When our brake's jaw is opened, the locking bar swings back and has to land on rubber. This part carries the rubber buffer on the bar. The datum is the bar's pivot, y to the rear and z up with the bar upright.

- The bar's flat underside is at z −36.5, from about y −35 to 0. A 15.9 shank comes through it at y −30.3 and ends 9.8 below, tapped for an M10 bolt with a 20 washer.
- Behind the pivot the bar has a heel with its rear face at y 9, between z −27 and −21.5. At the two outer levers a 76 long window, where the bar's pins are laid in, cuts the heel off 4.2 past the shank's middle, toward the bar's end.
- The buffer is 30 in diameter with an M8 × 10 stud. It sits at y 70 on a face at z 18 and points down.

If the user lets go, each buffer takes an estimated 1.8 kN upward. The machine stands outdoors. It has four of these, which makes 1,600 a year.

The blow bends the foot most at the bar's rear edge: 1.8 kN × 70 = 126 N m. With 30 × 14 of section there (980 mm³) that is 129 MPa, which 6061-T6 bears. The lever is milled from flat bar, as its whole outline can be cut from one side.

- The foot is 10 thick round the shank, 0.2 more than the shank sticks out, so the bolt's washer clamps the foot firmly to the bar. Its hole is 16.5. Further back it thickens to 14.
- The riser passes the heel with 0.3 of play. One bolt alone would let the lever turn; the heel stops it. At the two outer levers the pin window, where the brief has it, leaves a stop one way only: the heel's cut end is √(39.3² + 4.2²) = 39.5 from the shank's axis and the riser's face 39.6, so the lever can turn past it. I therefore ask the bar's designer to let the 76 long pin window there change places with the 20 long window on the other side of the same frame. The heel then runs on 60 past the shank's middle, where the lever's edge is at 15, and stops it both ways. The lever is drawn for that bar, and all four stay alike.
- From there the riser leans back to a pad 10 thick, tapped M8 right through for the buffer's stud.
- Inner corners have a 6.5 radius, for the cutter and against cracks.

The part in CadQuery (millimetres):

```python
"""Stop lever. Its foot is bolted under the locking bar to the shank that comes through, and the bar's heel is to keep it from turning."""

import cadquery as cq

frame_face_y = 183
lock_y = 174
lock_w = 40
lock_h = 44
crank, lobe_r, lobe_reach = 29, 7.5, 10.3
lock_mid_y, lock_mid_z = -lobe_reach - lock_w / 2, -crank / 2
lock_heel = frame_face_y - lock_y
lever_w, lever_foot_t, lever_t, lever_toe, lever_play, lever_r = 30, 10, 14, 13, 0.3, 6.5
buffer_d = 30
buffer_thread = 8
buffer_stud = 10
buffer_y, buffer_z = 70, 18  # from the locking bar's pivot
upper_shank_d = 16
lever_hole, lever_seat, lever_riser = upper_shank_d + 0.5, lobe_r - lock_h, lock_heel + lever_play
lever_pad, lever_tip, lever_top = buffer_y - buffer_d / 2 - 5, buffer_y + buffer_d / 2, buffer_z + buffer_stud
lever_back = [(lock_mid_y - lever_toe, lever_seat, 1), (lever_riser, lever_seat, lever_r), (lever_riser, lock_mid_z, 4),
              (lever_pad - lever_t, lever_top, 12)]
lever_belly = [(lever_tip, buffer_z, 1), (lever_pad, buffer_z, lever_r), (lever_riser + lever_t / 2, lever_seat - lever_t, 10)]
lever_outline = [*lever_back, (lever_tip, lever_top, 3), *lever_belly, (-lobe_r, lever_seat - lever_t, 10),
                 (lock_mid_y + lever_toe, lever_seat - lever_foot_t, lever_r), (lock_mid_y - lever_toe, lever_seat - lever_foot_t, 2)]


def bore(y, z, d, depth):
    """A hole that starts at its place and goes into the work."""
    return cq.Workplane("XY", origin=(0, y, z)).circle(d / 2).extrude(-depth)


lever = (
    cq.Workplane("YZ")
    .polyline([(y, z) for y, z, r in lever_outline])
    .close()
    .extrude(lever_w / 2, both=True)
)
for y, z, r in lever_outline:
    lever = lever.edges(cq.selectors.NearestToPointSelector((0, y, z))).fillet(r)

lever = lever.cut(bore(lock_mid_y, lever_seat, lever_hole, lever_foot_t))
lever = lever.cut(bore(buffer_y, lever_top, buffer_thread, buffer_stud))  # M8

result = lever
```
